Two equal, flush covers in the deck of a 20 t rail cart close its battery and drive bays. Ribs under the 12 mm plate let each carry the full load. Design one rib.

Datum: underside of the plate, at the middle of the rib's length.
- The plate rests on ledges whose inner edges lie at ±370 mm.
- A bar 15 mm thick and 50 mm deep crosses the ribs at each end, against the plate. The bars' outer faces lie at ±357.5 mm.
- Ribs stand 150 mm apart.
- Load: 20 t on a base of 400 x 400 mm, which puts 74 kN on one rib over 400 mm.
- Battery cables pass below the plate in both bays, 133 mm down at the nearest, under an outermost rib in the drive bay.
- Charging gas must not be trapped against the plate between ribs.
- A crane lowers the cover, which has to find its opening.
- 600 a year.

With the plate bearing about 767 mm apart, 74 kN over 400 mm bends the rib by 10.5 kN m. A rib 15 x 120 mm with its 150 mm strip of plate has 66 cm³, which gives about 160 MPa. That suits S235 at 235 MPa and stays 13 mm clear of the cables.

The rib is laser-cut, so every feature lies in its outline. It is 715 mm long and stops 12.5 mm short of each ledge. Notches of 15 x 50 mm take the end bars. The lower corners slope at 45°, from 60 to 120 mm deep, and guide the cover into its opening.

Four openings 80 mm long and 30 mm high along the top edge let the gas cross right under the plate. Their corners are rounded to 20 mm. The local bending beside them still needs a load test.

The part in CadQuery (millimetres):

```python
"""Hatch rib."""

import cadquery as cq

LEDGE_IN_L = 740
HATCH_RIB_L, HATCH_RIB_H, HATCH_RIB_T, HATCH_RIB_END = LEDGE_IN_L - 25, 120, 15, 60  # either hatch bears the whole 20 t on a base of 400 x 400
HATCH_BAR_H = 50
HATCH_BAR_T = 15
VENT_PITCH = 180
SCALLOP_L, SCALLOP_H, SCALLOP_R, SCALLOPS = 80, 30, 20, 4  # the gas crosses the hatch's ribs through these

end = HATCH_RIB_L / 2
notch = [(end, -HATCH_BAR_H), (end - HATCH_BAR_T, -HATCH_BAR_H), (end - HATCH_BAR_T, 0)]
right = [(end - HATCH_RIB_H + HATCH_RIB_END, -HATCH_RIB_H), (end, -HATCH_RIB_END), *notch]

scallops = (
    cq.Workplane("XY")
    .rarray(VENT_PITCH, 1, SCALLOPS, 1)
    .rect(SCALLOP_L, 2 * SCALLOP_H)
    .extrude(HATCH_RIB_T)
    .edges("|Z")
    .fillet(SCALLOP_R)
)

# its slanted ends lead the hatch into the ledge, and the bars lie in its notches
rib = (
    cq.Workplane("XY")
    .polyline(right + [(-x, y) for x, y in reversed(right)])
    .close()
    .extrude(HATCH_RIB_T)
    .cut(scallops)
)

result = rib
```
